Five leads reach the moving head of a filling machine, one of them at 110 V. A small housing holds their sockets and covers the joints behind them.

- It stands against the rear of a flat vertical plate, which runs on 114 mm below it. Datum: the middle of its underside, at that plate. A flat lid closes it at the far side.
- The plate has two M4 threads, 23.5 mm left and right, 26 mm up.
- Five sockets point down. Each has an M12 x 1 thread 4 mm long behind a 15 mm hexagon; the plugs are 15 mm thick and are screwed on by hand.
- Heater leads pass through the plate. The pump's leads leave to the right through a grommet for a 10 mm hole, 10 mm back and 13 mm up.
- Room: 70 mm wide, 50 mm high, 55 mm deep.
- It must be earthed through its fastening to the plate, which is earthed but anodised. The lid is bare aluminium, and the screws go in with thread locker.
- 300 a year.

Plate and lid already close two sides, so the housing needs only four walls: a length of rectangular tube. I saw 42 mm from stock 60 x 40 x 4 mm tube in 6063. It stays bare, to connect it to the earthed plate. Lid and screws alone can't be relied on for that: the plate's anodising insulates, and the thread locker may too. Before the box is fitted, the plate must be cleared to bare metal over the 60 x 40 mm where the tube stands; that contact is to be measured.

The 4 mm wall matches the sockets' thread, which screws straight into it without nuts. The five holes stand like the five on a die: four at 19 mm left and right, 11 and 31 mm back, and one in the middle at 21 mm. The closest pair is 20 mm apart, which leaves 5 mm between plugs. The two plugs nearest the plate stand only 3.5 mm from it. That is tight for fingers, so the middle plug goes on first, then those two.

Two long M4 screws run from the lid through the open inside to the plate and clamp the tube between them. They pass 0.5 mm from the side walls, so the tube itself needs no screw holes. The only other hole is the 10 mm one for the grommet on the right.

CAD program (build123d, mm):

```python
"""Plug box."""

from collections import namedtuple
from build123d import *

CUT = Mode.SUBTRACT
POST_D = 100
POST_Y = 460
BRIDGE_Z = 510
BEAM_H = 90
BEAM_LIP = 11
BEAM_Z = BRIDGE_Z - BEAM_H / 2
TRAVEL = 300
HEAD_X, TABLE_Y = -122, 126
Belt = namedtuple("Belt", "at body stands motor idler")
AXES = {"x": Belt(Pos(0, POST_Y - POST_D / 2 + BEAM_LIP, BEAM_Z) * Rot(90, 0, 0), "carriage", HEAD_X, 190, -182),
        "y": Belt(Pos(0, TABLE_Y + TRAVEL / 2, 125) * Rot(0, 0, 90), "table", -TRAVEL / 2, 207, -234)}
X_AT = AXES["x"].at
X_ARM_TOP = 35
Z_AT = Pos(HEAD_X, X_AT.position.Y - X_ARM_TOP, 335)
TOOL_T = 10
TOOL_Z = 149
Z_EAR_Y = -64
Z_SADDLE_AT = Z_AT * Pos(0, 0, TOOL_Z)
TOOL_AT = Z_SADDLE_AT * Pos(0, Z_EAR_Y - TOOL_T, 0)
BOX_W = 60
BOX_H = 40
BOX_D = 42
BOX_WALL = 4
BOX_AT = TOOL_AT * Pos(-94, 0, 96)
PLUGS = {"heater": (-19, 31), "pump motor": (-19, 11), "pump heater": (0, 21), "pump home": (19, 11), "thermocouple": (19, 31)}
PLUG_M = 12
PLUG_AT = [BOX_AT * Pos(p) * Rot(180, 0, 0) for p in PLUGS.values()]
BOX_HOLE, BOX_HOLE_AT = 10, BOX_AT * Pos(BOX_W / 2 - BOX_WALL, 10, 13) * Rot(0, 90, 0)  # for the pump's leads


def patch(u0, u1, v0, v1, mode=Mode.ADD, r=0):
    """A rectangle of the open sketch, by its edges."""
    with Locations(((u0 + u1) / 2, (v0 + v1) / 2)):
        if r:
            RectangleRounded(abs(u1 - u0), abs(v1 - v0), r, mode=mode)
        else:
            Rectangle(abs(u1 - u0), abs(v1 - v0), mode=mode)


def turned(*outline):
    """The solid of an outline (diameter, z) about z."""
    with BuildPart() as solid:
        with BuildSketch(Plane.XZ):
            with BuildLine():
                Polyline([(d / 2, z) for d, z in outline], close=True)
            make_face()
        revolve(axis=Axis.Z)
    return solid.part


def bore(places, *outline):
    """Holes in the open part: (diameter, depth) from each place downward."""
    cutter = turned((0, -outline[0][1]), *[(d, -depth) for d, depth in outline], (0, -outline[-1][1]))
    with Locations(*places):
        add(cutter, mode=CUT)


def drill(places, d, depth, lead_in=0):
    bore(places, *([(d + 2 * lead_in, 0)] if lead_in else []), (d, lead_in), (d, depth))


with BuildPart() as box:
    with BuildSketch(Plane.XZ):
        patch(-BOX_W / 2, BOX_W / 2, 0, BOX_H)
        patch(BOX_WALL - BOX_W / 2, BOX_W / 2 - BOX_WALL, BOX_WALL, BOX_H - BOX_WALL, CUT)
    extrude(amount=-BOX_D)
    drill([BOX_AT.inverse() * at for at in PLUG_AT], PLUG_M, BOX_WALL)
    drill([BOX_AT.inverse() * BOX_HOLE_AT * Pos(0, 0, BOX_WALL)], BOX_HOLE, BOX_WALL)

result = box.part
```
